Centre body of a 1 m flying wing that lands on its tail. 200 a year. Datum: nose tip; x span, y aft, z up, in mm.

- Wings, 29 thick, meet it at x ±55, y 125 to 348, z 0: 8 mm joiner at y 215, 4 mm pins at y 305, 14 x 2 tongues at y 235 with M3 screws at x ±20.
- Lead openings: 21 x 10 at y 175, 16 x 9 at y 270, to clear the wings' channels of 16 x 7 and 11 x 6.
- Equipment tray, underside z −20; screws at (±25.5, 60), (±26, 145), (±17.5, 223.5). It is 2 thick, and its tail, 26 wide, ends at y 254.
- Canopy edge: z −4 to y 60, rising to z 21 at y 165, ending at y 258. Its 3 mm dowels: x ±11, z 25. Magnets 6 x 3: (±39, 52).
- Tail cone at y 348; 3 mm dowels at x ±29.
- Fins 2.5 thick from y 266.
- Belly camera, an option, at y 175: two screws 28 apart, 12 mm lens hole. Without it a plate, 16 x 16 x 1.6 and let into the belly, shuts the hole.
- Landing pulls each tongue outward with 75 N.
- Lightest possible; 0 to 35 °C.

A light, closed shape with many inner seats, 200 times a year, suits filament printing in PLA; a mould wouldn't pay. It prints standing on the flat bulkhead at the tail joint. So rails, screw posts and magnet seats run out into sloping gussets on the side that faces the bed.

The shell is 0.9 to 1 mm thick, and 1.6 mm at the wing roots, where joiner and pins bear. Hollow fillets lead the wing stubs into the body.

The 75 N on each tongue is the hard load. A 9.6 mm post takes the screw's threaded insert, but it stands about 26 mm above the belly, so alone it would lever 2 N m into a 0.9 mm wall. A former leaning 45 degrees joins both posts and both root walls, 0.3 mm under the tongues, and takes the pull directly.

Two rails carry the tray. Tabs on them and the two posts locate it, so its six screws only hold it down.

The model, in CadQuery:

```python
"""Pod."""

import math
import cadquery as cq

SPAN = 1010
LENGTH = 420
PLATE_T = 2.5
ROOT_X, TIP_X = 55, SPAN / 2 - PLATE_T
ROOT_LE = 125
TIP_LE = 205
HINGE_Y = 348
SWEEP = (TIP_LE - ROOT_LE) / (TIP_X - ROOT_X)
GLUE = 0.1  # bond line
SLIP = 0.3  # play of a pin in a printed hole
HINGE_T, HINGE_GAP = 6, 1
WING_END = HINGE_Y - HINGE_GAP / 2
ARCH, ARCH_POWER, NOSE_TRIM = 0.163, 0.6, 0.008
NOSE_SHARE = 0.03  # share of the chord that the round leading edge takes
SHARES = (NOSE_SHARE, 0.045, 0.07, 0.11, 0.17, 0.25, 0.35, 0.5, 0.65, 0.8, 0.9, 1)
JOINER_Y = 215
JOINER_D = 8
PIN_Y = 305
PIN_D = 4
DOWEL_D, DOWEL_L = 3, 12
TONGUE_Y = 235
TONGUE_W = 14
WING_SCREW_X = 20
MOTOR_LEAD_Y = 175
SERVO_LEAD_Y = 270
MOTOR_WAY, SERVO_WAY = (16, 7), (11, 6)  # width and height of the leads' channels in the wings; each lets its lead's plug through
PILOT_D = 1.8  # for 2.2 tapping screws
BODY = ((2.5, 0, 2.5), (19, 6, 15.5), (29.5, 14, 22), (36.5, 22, 26), (43.5, 37, 31), (50.5, 66, 37), (53, 98, 40), (51.3, 125, 40.3), (46, 160, 39),
        (39, 200, 36), (31, 258, 31), (23, 348, 21), (16.5, 390, 14.5), (11, 411, 10), (3, 419, 3))  # half width, y, half height
FULLNESS = 2.2  # 2 would be an ellipse
WALL, ROOT_WALL, BULKHEAD = 0.9, 1.6, 1.2
NOSE_CONE = 1.3  # inside, the nose closes at a slope that prints in the air
FILLET_X, FILLET_RISE = 12, 13.5
CANOPY_END, SILL_LOW, SILL_HIGH, SILL_RAMP, CANOPY_GAP = 258, -4, 21, (60, 165), 0.2
FLANGE_W, FLANGE_T = 3.5, 1.1
BLANK_Y, BLANK_W, BLANK_T, BLANK_R, LENS_D = 175, 16, 1.6, 3, 12
MAGNET_D, MAGNET_H, MAGNET_AT = 6, 3, (39, 52)
CANOPY_DOWEL, TAIL_DOWEL_X, GUIDE_Y = (11, 25), 29, 105
RAIL_X, RAIL_Y0, POST_D, INSERT_D, INSERT_L = 21, 44, 9.6, 4, 4
RAIL_TAB = (48, 58)  # from y to y
BRACE_Y, BRACE_T, BRACE_PLAY, BRACE_R = TONGUE_Y + 1.5, 2 * WALL, 1, 3  # the former that braces the wing screws' posts, and its notch round the tray's tail
CAMERA_HOLES, CAMERA_SEAT = 28, -28  # two posts for a board camera with M2 holes 28 apart
KEEL_Z = -27  # top of the rib that stiffens the belly
FIN_Y = 266
FIN_ROOT = (26, 4)
PLY_T, TRAY_LOW = 2, -20
TRAY_TOP = TRAY_LOW + PLY_T
TRAY = ((23, 26), (31, 58), (40, 80), (40, 130), (27, 158), (23, 214), (22, TONGUE_Y), (13, TONGUE_Y), (13, 254))  # half width, y
TRAY_SCREWS = ((25.5, 60), (26, 145), (17.5, 223.5))  # x each way, y


def leading_edge(x):
    return ROOT_LE + (x - ROOT_X) * SWEEP


def ordinate(x, share, inset=0.0):
    """y and z of the wing's face at a share of the chord, inset under it, and its slope there."""
    chord = WING_END - leading_edge(x)
    arch = ARCH * share**ARCH_POWER - NOSE_TRIM
    slope = ARCH * ARCH_POWER * share ** (ARCH_POWER - 1) * (1 - share) - arch
    depth = inset / math.hypot(1, slope)
    return leading_edge(x) + share * chord + depth * slope, HINGE_T / 2 + chord * arch * (1 - share) - depth, slope


def fillet_rise(x):
    """How far the hollow fillet lifts the wing stub's face toward the body."""
    return FILLET_RISE * ((ROOT_X - x) / (ROOT_X - FILLET_X)) ** 2


def flank(x, side, inset=0.0, rise=0.0):
    """The wing's upper (1) or lower (-1) face at x, from the round leading edge to the hinge."""
    rows = [ordinate(x, share, inset) for share in SHARES]
    chord = WING_END - leading_edge(x)
    ways = [cq.Vector(0, chord, side * chord * row[2]) for row in (rows[0], rows[-1])]
    return cq.Edge.makeSpline([cq.Vector(x, y, side * (z + rise)) for y, z, _ in rows], ways, parameters=list(SHARES), scale=False)


def nose(x, inset=0.0, rise=0.0):
    """The round leading edge at x, from the upper flank to the lower one."""
    y, z, slope = ordinate(x, NOSE_SHARE, inset)
    front, z = leading_edge(x) + inset, z + rise
    run = (y - front) / 2
    return [cq.Edge.makeBezier([cq.Vector(x, front, 0), cq.Vector(x, front, side * z / 2),
                                cq.Vector(x, y - run, side * (z - run * slope)), cq.Vector(x, y, side * z)]) for side in (1, -1)]


def aerofoil(x, inset, rise, past):
    """The whole section at x, running on straight by past behind the hinge."""
    upper, lower = (flank(x, side, inset, rise) for side in (1, -1))
    a, b, back = upper.endPoint(), lower.endPoint(), cq.Vector(0, past, 0)
    tail = [a, a + back, b + back, b]
    return cq.Wire.assembleEdges([*nose(x, inset, rise), upper, lower, *(cq.Edge.makeLine(p, q) for p, q in zip(tail, tail[1:]))])


def slab(x=(-600, 600), y=(-50, 500), z=(-100, 100)):
    return cq.Workplane(origin=(x[0], y[0], z[0])).box(x[1] - x[0], y[1] - y[0], z[1] - z[0], centered=False)


BODY_LINE = cq.Edge.makeSpline([cq.Vector(*row) for row in BODY])
BODY_STATIONS = [BODY_LINE.positionAt(k / 500) for k in range(501)]


def body_size(y):
    """Half width and half height of the body at y."""
    a, b = next((a, b) for a, b in zip(BODY_STATIONS, BODY_STATIONS[1:]) if b.y >= y)
    at = a + (b - a) * ((y - a.y) / (b.y - a.y))
    return at.x, at.z


def body_width(y, z):
    w, h = body_size(y)
    return w * (1 - abs(z / h) ** FULLNESS) ** (1 / FULLNESS)


def body_section(w, y, h):
    turns = [math.radians(15 * k) for k in range(13)]
    reach = [(abs(math.cos(t)) ** FULLNESS + abs(math.sin(t)) ** FULLNESS) ** (-1 / FULLNESS) for t in turns]
    return cq.Wire.assembleEdges([
        cq.Edge.makeSpline([cq.Vector(w * r * math.cos(t), y, side * h * r * math.sin(t)) for t, r in zip(turns, reach)],
                           [cq.Vector(0, 0, way * side * h) for way in (1, -1)], parameters=turns, scale=False) for side in (1, -1)])


def body(wall=0.0):
    """The teardrop of the pod, or with wall the room inside it."""
    sections, count = [body_section(NOSE_CONE * BULKHEAD, BULKHEAD, NOSE_CONE * BULKHEAD)] if wall else [], 44
    for k in range(count + 1):
        at, way = BODY_LINE.positionAt(k / count), BODY_LINE.tangentAt(k / count)
        w, h = (size - wall * math.hypot(1, rate / way.y) for size, rate in ((at.x, way.x), (at.z, way.z)))
        if wall:
            w, h = (size / (1 + (size / NOSE_CONE / at.y) ** 12) ** (1 / 12) if at.y else 0 for size in (w, h))
        if not wall or min(w, h) > 3:
            sections.append(body_section(w, at.y, h))
    return cq.Workplane(obj=cq.Solid.makeLoft(sections).clean())


def stubs(wall=0.0):
    """Both wing stubs, which swell into the body, or the room inside them."""
    end = ROOT_X - (ROOT_WALL if wall else 0)
    stations = [FILLET_X + (end - FILLET_X) * k / 4 for k in range(5)]
    stub = cq.Solid.makeLoft([aerofoil(x, wall, fillet_rise(x), past=2) for x in stations]).clean()
    return cq.Workplane().newObject([stub, stub.mirror("YZ")])


def sill_height(y):
    t = min(max((y - SILL_RAMP[0]) / (SILL_RAMP[1] - SILL_RAMP[0]), 0), 1)
    return SILL_LOW + (SILL_HIGH - SILL_LOW) * t * t * (3 - 2 * t)


def over_sill(lift, end):
    """All that lies more than lift above the canopy's sill, from the nose to end."""
    y0, y1 = SILL_RAMP
    third = (y1 - y0) / 3
    low, high = SILL_LOW + lift, SILL_HIGH + lift
    return (
        cq.Workplane("YZ", origin=(-70, 0, 0))
        .moveTo(y0, low)
        .bezier([(y0 + third, low), (y1 - third, high), (y1, high)], includeCurrent=True)
        .lineTo(end, high)
        .lineTo(end, 60)
        .lineTo(-10, 60)
        .lineTo(-10, low)
        .close()
        .extrude(140)
    )


def opening_width(y):
    return body_width(y, sill_height(y)) - WALL - FLANGE_W


def sill_flange():
    """The inward flanges on which pod and canopy meet, before the hull clips them."""
    edge = [(opening_width(y), y) for y in (30, 44, 60, 80, GUIDE_Y, 130, 160, 200, CANOPY_END)]
    half_opening = (
        cq.Workplane(origin=(0, 0, -60))
        .moveTo(0, 3)
        .lineTo(*edge[0])
        .spline(edge[1:], includeCurrent=True)
        .lineTo(edge[-1][0], CANOPY_END + 3)
        .lineTo(0, CANOPY_END + 3)
        .close()
        .extrude(120)
    )
    return (
        over_sill(-FLANGE_T, CANOPY_END + 1)
        .cut(over_sill(FLANGE_T + CANOPY_GAP, CANOPY_END + 2))
        .cut(half_opening.mirror("YZ", union=True))
    )


def side_profile(points, x0, x1):
    """A prism across the craft, through points (y, z)."""
    return cq.Workplane("YZ", origin=(x0, 0, 0)).polyline(points).close().extrude(x1 - x0)


def fin_groove(more=0.0):
    """The grooves for both fins; with more, the spines that they are sunk in."""
    front, rear = FIN_ROOT
    half = PLATE_T / 2 + GLUE + more
    profile = [(FIN_Y - GLUE - more, front - GLUE - more), (LENGTH, rear - GLUE - more), (LENGTH, 50), (FIN_Y - GLUE - more, 50)]
    return side_profile(profile, -half, half).mirror("XY", union=True)


def magnet_boss(side, way):
    """A seat for a magnet above (1) or below (-1) the sill, tied to the wall by a gusset that prints in the air."""
    x, y = MAGNET_AT
    r = MAGNET_D / 2 + 1.3
    plan = [(x - r, y - r), (x + 14, y - r), (x + 14, y + 22), (x - r, y + r - 1)]
    return cq.Workplane(origin=(0, 0, SILL_LOW)).polyline([(side * u, v) for u, v in plan]).close().extrude(way * (MAGNET_H + 1.3))


def rail_post(side, x, y, top):
    """A post for a tapping screw, tied to the rail by a gusset that prints in the air."""
    r = 2.5
    face = x + math.copysign(r, x - RAIL_X)
    plan = [(RAIL_X, y - r), (face, y - r), (face, y + 0.4 * r), (RAIL_X, y + 0.4 * r + abs(face - RAIL_X))]
    return cq.Workplane(origin=(0, 0, top)).polyline([(side * u, v) for u, v in plan]).close().extrude(-25)


def post_brace():
    """A former from root wall to root wall, close under the tongues, which takes the wings' pull off the posts. It leans so that it prints in the air."""
    top, drop = POST_TOP - SLIP, 40
    tail_x, tail_y = TRAY[-1]
    notch = (
        cq.Workplane(origin=(0, tail_y + BRACE_PLAY - drop / 2, -drop))
        .rect(2 * (tail_x + BRACE_PLAY), drop)
        .extrude(drop)
        .edges("|Z")
        .fillet(BRACE_R)
    )
    profile = [(BRACE_Y, top), (BRACE_Y + BRACE_T, top), (BRACE_Y + BRACE_T + drop, top - drop), (BRACE_Y + drop, top - drop)]
    return side_profile(profile, -ROOT_X, ROOT_X).cut(notch)


def root_holes():
    """The holes in the right root wall for joiner, pin, tongue and both leads."""
    wall = cq.Workplane("YZ", origin=(ROOT_X - 4, 0, 0))
    holes = (
        wall.moveTo(JOINER_Y, 0)
        .circle((JOINER_D + SLIP) / 2)
        .moveTo(PIN_Y, 0)
        .circle((PIN_D + SLIP) / 2)
        .moveTo(TONGUE_Y, 0)
        .rect(TONGUE_W + 2 * SLIP, PLY_T + 2 * SLIP)
        .extrude(5)
    )
    more = 2
    for y, (w, h) in ((MOTOR_LEAD_Y, MOTOR_WAY), (SERVO_LEAD_Y, SERVO_WAY)):
        window = (
            cq.Workplane("YZ", origin=(ROOT_X - 4, y, 0))
            .rect(w + 1 + 2 * more, h + 1 + more)
            .extrude(5)
            .edges("|X")
            .fillet(1 + 1.5 * more)
        )
        holes = holes.union(window)
    return holes


BLANK_Z = -body_size(BLANK_Y)[1]
POST_TOP = -PLY_T / 2
RAIL_POSTS = [*[(x, y, TRAY_LOW, 8.5) for x, y in TRAY_SCREWS], (CAMERA_HOLES / 2, BLANK_Y, CAMERA_SEAT, 6)]  # x, y, top, depth of the pilot hole


def make_room():
    """The room inside the pod, less all that stands in it."""
    room = body(WALL).union(stubs(WALL + 0.1))
    room = room.cut(slab(y=(HINGE_Y - BULKHEAD, 500))).cut(sill_flange()).cut(fin_groove(WALL))
    former = SILL_HIGH - 2
    room = room.cut(side_profile([(CANOPY_END - 1, former), (CANOPY_END + 4, former), (CANOPY_END + 24, former + 20), (CANOPY_END - 1, former + 20)], -24, 24))
    keel_end = BLANK_Y - BLANK_W / 2
    room = room.cut(side_profile([(10, -45), (keel_end + 9, -45), (keel_end - 11, KEEL_Z), (10, KEEL_Z)], -WALL / 2, WALL / 2))
    rail = [(RAIL_Y0, -45), (TONGUE_Y + 52, -45), (TONGUE_Y + 8, POST_TOP), (TONGUE_Y - 2, POST_TOP), (TONGUE_Y - 2, TRAY_LOW),
            (RAIL_TAB[1], TRAY_LOW), (RAIL_TAB[1] - PLY_T, TRAY_TOP - SLIP), (RAIL_TAB[0] + 1, TRAY_TOP - SLIP), (RAIL_TAB[0], TRAY_LOW), (RAIL_Y0, TRAY_LOW)]
    gusset = [(WING_SCREW_X - 3.3, 3.3), (WING_SCREW_X + 3.8, 2.7), (RAIL_X + 0.3, 7), (RAIL_X - 0.3, 7.4)]
    for side in (1, -1):
        room = room.cut(magnet_boss(side, -1))
        room = room.cut(side_profile(rail, side * RAIL_X - WALL / 2, side * RAIL_X + WALL / 2))
        for x, y, top, _ in RAIL_POSTS:
            room = room.cut(rail_post(side, x, y, top))
        wing_post = (
            cq.Workplane(origin=(0, 0, POST_TOP))
            .moveTo(side * WING_SCREW_X, TONGUE_Y)
            .circle(POST_D / 2)
            .extrude(-40)
            .polyline([(side * u, TONGUE_Y + v) for u, v in gusset])
            .close()
            .extrude(-40)
        )
        room = room.cut(wing_post)
    room = room.cut(post_brace())
    dowel_seats = (
        cq.Workplane("XZ", origin=(0, HINGE_Y, 0))
        .rarray(2 * TAIL_DOWEL_X, 1, 2, 1)
        .circle(DOWEL_D / 2 + 1.5)
        .extrude(DOWEL_L / 2 + 1.5)
    )
    blank_seat = (
        cq.Workplane(origin=(0, BLANK_Y, BLANK_Z - 2))
        .rect(BLANK_W + 13, BLANK_W + 13)
        .workplane(offset=BLANK_T + 1.4 + 2)
        .rect(BLANK_W + 3, BLANK_W + 3)
        .loft()
    )
    return room.cut(dowel_seats).cut(blank_seat)


def make_pod():
    """Printed standing on its rear bulkhead. Rails carry the tray, and their tabs and the two posts of the wing screws locate it."""
    pod = body().union(stubs()).cut(slab(y=(HINGE_Y, 500)))
    pod = pod.cut(make_room()).cut(over_sill(0, CANOPY_END)).cut(fin_groove())

    holes = root_holes()
    pod = pod.cut(holes).cut(holes.mirror("YZ"))

    tail = cq.Workplane("XZ", origin=(0, HINGE_Y, 0))
    pod = pod.cut(tail.rarray(2 * TAIL_DOWEL_X, 1, 2, 1).circle(DOWEL_D / 2 + GLUE).extrude(DOWEL_L / 2 + 0.3))
    pod = pod.cut(cq.Workplane("XZ", origin=(0, HINGE_Y, 0)).ellipse(17, 10).extrude(BULKHEAD + 0.5))

    canopy_dowels = (
        cq.Workplane("XZ", origin=(0, CANOPY_END, 0))
        .pushPoints([CANOPY_DOWEL, (-CANOPY_DOWEL[0], CANOPY_DOWEL[1])])
        .circle((DOWEL_D + SLIP) / 2)
        .extrude(-DOWEL_L / 2 - 0.5)
    )
    pod = pod.cut(canopy_dowels)

    blank = (
        cq.Workplane(origin=(0, BLANK_Y, BLANK_Z + BLANK_T))
        .rect(BLANK_W + 2 * GLUE, BLANK_W + 2 * GLUE)
        .extrude(-4)
        .edges("|Z")
        .fillet(BLANK_R + GLUE)
    )
    pod = pod.cut(blank)
    pod = pod.cut(cq.Workplane(origin=(0, BLANK_Y, BLANK_Z)).cylinder(10, LENS_D / 2))

    inserts = cq.Workplane(origin=(0, TONGUE_Y, POST_TOP)).rarray(2 * WING_SCREW_X, 1, 2, 1).cylinder(2 * (INSERT_L + 2), INSERT_D / 2)
    magnets = (
        cq.Workplane(origin=(0, MAGNET_AT[1], SILL_LOW + CANOPY_GAP / 2))
        .rarray(2 * MAGNET_AT[0], 1, 2, 1)
        .cylinder(2 * MAGNET_H, MAGNET_D / 2 + GLUE)
    )
    pod = pod.cut(inserts).cut(magnets)
    for x, y, top, depth in RAIL_POSTS:
        pod = pod.cut(cq.Workplane(origin=(0, y, top)).rarray(2 * x, 1, 2, 1).cylinder(2 * depth, PILOT_D / 2))
    return pod


result = make_pod()
```
